- This piston moves the air in a 1 mL pipetting channel. 1,000 are needed a year.
- Datum: the ledge in the carriage that carries it, a Ø7.5 recess with a Ø6.3 hole below.
- Above the ledge are 1.8 mm up to the ball nut. A wave washer, 7.2 x 4.6, takes 0.5 of this and presses down with at least 9 N.
- Seal: a greased FKM ring for a Ø6 shaft. With the carriage at the top, it lies 55.6 to 56.7 below the datum. The ring is pushed on over the piston's lower end.
- The carriage descends 45 mm. The air space, Ø6.7, then ends 58.8 below the datum.
- A Ø4 screw turns on the piston's axis and reaches 41.8 below the datum with the carriage at the top, and less as the carriage descends.
- A gland by the seal centres the piston; the carriage must not.
- Seal and air pull with about 3 N.

The ring sets the diameter, Ø6, and asks for a fine surface. I turn the piston from 316, grind it to h5 and polish it to Ra 0.1.

It ends 58 mm below the ledge, 0.8 short of the air space's end. The last millimetre tapers to Ø5.3, so that the ring slides on unhurt. The full diameter still reaches 57 mm, 0.3 past the ring's seat at the top of the stroke.

A Ø4.5 bore, 52 deep from the top, takes the screw with 0.25 a side and leaves a wall of 0.75. Its floor lies 50.7 below the ledge, so it clears the screw's end by 8.9 at the top. The end below stays solid and airtight.

The flange is Ø7.2 x 1.3, which fills the height under the washer. It has 0.15 a side to float, so the gland can centre the piston. The washer's 9 N exceed the 3 N of drag, so there is no end play.

The model, in FreeCAD:

```python
"""Plunger."""

import FreeCAD as App
import Part
from FreeCAD import Vector

PLUNGER_WAVE = (7.2, 4.6, 0.5)
NUT_NOSE = 3.2
CARRIAGE_H = 6
CARRIAGE_LIP = 1
PLUNGER_D = 6
PLUNGER_L = 59.3
PLUNGER_BORE = 4.5
PLUNGER_DEEP = 52
PLUNGER_FLANGE = 7.2
PLUNGER_FLANGE_H = CARRIAGE_H - CARRIAGE_LIP - NUT_NOSE - PLUNGER_WAVE[2]


def half_section(steps):
    """The face that is revolved about z, from (diameter, z)."""
    points = [Vector(d / 2, 0, z) for d, z in steps]
    return Part.Face(Part.makePolygon(points + points[:1]))


# hollow, so that the screw dips into it; the flange floats under a wave washer, and the gland centres it
end, top = PLUNGER_FLANGE_H - PLUNGER_L, PLUNGER_FLANGE_H
plunger = half_section([(0, end), (PLUNGER_D - 0.7, end), (PLUNGER_D, end + 1), (PLUNGER_D, 0), (PLUNGER_FLANGE, 0), (PLUNGER_FLANGE, top - 0.2),
                        (PLUNGER_FLANGE - 0.4, top), (PLUNGER_BORE + 0.4, top), (PLUNGER_BORE, top - 0.2), (PLUNGER_BORE, top - PLUNGER_DEEP),
                        (0, top - PLUNGER_DEEP)]).revolve(Vector(0, 0, 0), Vector(0, 0, 1), 360)

result = plunger
Part.show(result)
```
